In this servo a fixed hood stands exactly where the second gear has to turn, so the wheel must reach over it. Zero is the lower face of its teeth, on its axis.

The hood is 7.4 across up to 1.6, then 3.6 across up to 3.45. The driving pinion has 12 teeth, module 0.3, shift +0.3, from -0.4 to 1.2, at a centre distance of 9.0. The reduction is 4:1. The wheel's own pinion is pressed in from above on toothed stubs 3.69 across and 1.2 long. Their lower end stands at 3.7.

Beside it, on the same 9.0 centres, turns a pinion 6.24 across, from 1.65 upward. Above, a wheel passes at 5.4. The two can float toward each other by 0.2 in all and must still pass at least 0.25 apart.

It carries 0.10 N m at stall and turns at 850 rpm, in grease. Quantity: 500,000 a year.

The shape follows from the hood: a bell with the toothed rim at the bottom and the pinion's seat at the top. It is turned from brass bar in one holding, so rim and bore run true, and then hobbed.

The rim has 48 teeth, 1.2 wide. At stall they carry 0.10 / 0.0072 = 14 N, or 14 / (1.2 × 0.3 × 0.4) = 97 MPa, so more width would gain nothing.

The drum is squeezed from both sides. The neighbouring pinion leaves 9.0 - 3.12 = 5.88 of radius, and I take 5.6, for a gap of 0.28. Inside, a 9 mm hollow clears the hood by 0.8 all round. That leaves a 1.1 wall.

The drum ends at 4.9, which keeps 0.3 to the wheel above after all float. Its top web is 1.2 thick and bored 3.6, so the stubs bite along their whole length.

The part in CadQuery (millimetres):

```python
"""Second wheel."""

from math import acos, cos, pi, radians, sin, tan
import cadquery as cq

PRESSURE_ANGLE = 20
WHEEL_2 = dict(count=48, module=0.3, shift=-0.25, backlash=0.01)
WHEEL_2_WIDE, WHEEL_2_BORE = 1.2, 3.6
DRUM_D, DRUM_HIGH, DRUM_HOLLOW, DRUM_WEB = 11.2, 4.9, 9, 1.2


def tip_diameter(count, module, shift):
    return module * (count + 2 + 2 * shift)


def tooth_outline(count, module, shift, backlash):
    """Involute teeth, the first centred on +X."""
    pressure = radians(PRESSURE_ANGLE)
    pitch = module * count / 2
    base, tip = pitch * cos(pressure), tip_diameter(count, module, shift) / 2
    root = tip - 2.25 * module
    thick = module * (pi / 2 + 2 * shift * tan(pressure)) - backlash
    start = max(base, root)

    def flank(r, side, middle):
        roll = acos(min(base / r, 1))
        angle = middle + side * (thick / (2 * pitch) + tan(pressure) - pressure - tan(roll) + roll)
        return r * cos(angle), r * sin(angle)

    def on_circle(r, angle):
        return r * cos(angle), r * sin(angle)

    radii = [start + (tip - start) * k / 4 for k in range(5)]
    step = 2 * pi / count
    outline = cq.Workplane("XY").moveTo(*flank(root, -1, 0))
    for middle in (k * step for k in range(count)):
        if root < base:
            outline = outline.lineTo(*flank(base, -1, middle))
        outline = (
            outline.spline([flank(r, -1, middle) for r in radii[1:]], includeCurrent=True)
            .threePointArc(on_circle(tip, middle), flank(tip, 1, middle))
            .spline([flank(r, 1, middle) for r in radii[-2::-1]], includeCurrent=True)
        )
        if root < base:
            outline = outline.lineTo(*flank(root, 1, middle))
        outline = outline.threePointArc(
            on_circle(root, middle + step / 2), flank(root, -1, middle + step)
        )
    return outline.close()


drum = cq.Workplane("XY").circle(DRUM_D / 2).extrude(DRUM_HIGH)
hollow = cq.Workplane("XY").circle(DRUM_HOLLOW / 2).extrude(DRUM_HIGH - DRUM_WEB)

wheel = (
    tooth_outline(**WHEEL_2)
    .extrude(WHEEL_2_WIDE)
    .union(drum)
    .cut(hollow)
    .faces(">Z")
    .workplane(origin=(0, 0, 0))
    .hole(WHEEL_2_BORE)
)

result = wheel
```
